Where a robot joint turns, a gap 1.6 mm high stays open between a housing and a collar that turn against each other, and this part keeps chips and coolant spray out of it. About the joint's axis, the housing's end face reaches from 142.5 to 150 mm in diameter, the collar side offers a flat metal rim from 141 to 147 mm with a rubber band level with it out to 150 mm, and an aluminium spigot 139.9 mm across rises 1 mm above that rim. The joint turns up to a full turn each way at 120° a second, its torque is judged from motor current, so drag must stay small, and 400 are needed a year.

The seal has to rub lightly, as drag would be read as load. Felt suits: it yields to run-out and runs dry at the rim's 0.16 m/s. A rubber lip would seal more tightly but drag more.

The ring is 2 mm thick and is squeezed to the 1.6 mm gap, so 20 % of its thickness is there to take up unevenness.

Its bore is 140.2 mm. That centres it on the spigot with 0.15 mm a side, so it needs no groove or glue. The outside is 149 mm, 0.5 mm inside the housing's skin, so the edge doesn't bulge out when pressed.

A flat ring of this kind is laser cut from sheet, with no tool to pay for. Its protection against spray is still to be tested.

CAD program (CadQuery, mm):

```python
"""Large slide ring."""

import cadquery as cq

SLIDE_RING_T = 2

d = 150
socket = 140
r = d / 2

slide = cq.Workplane("XY").circle(r - 0.5).circle(socket / 2 + 0.1).extrude(SLIDE_RING_T)

result = slide
```
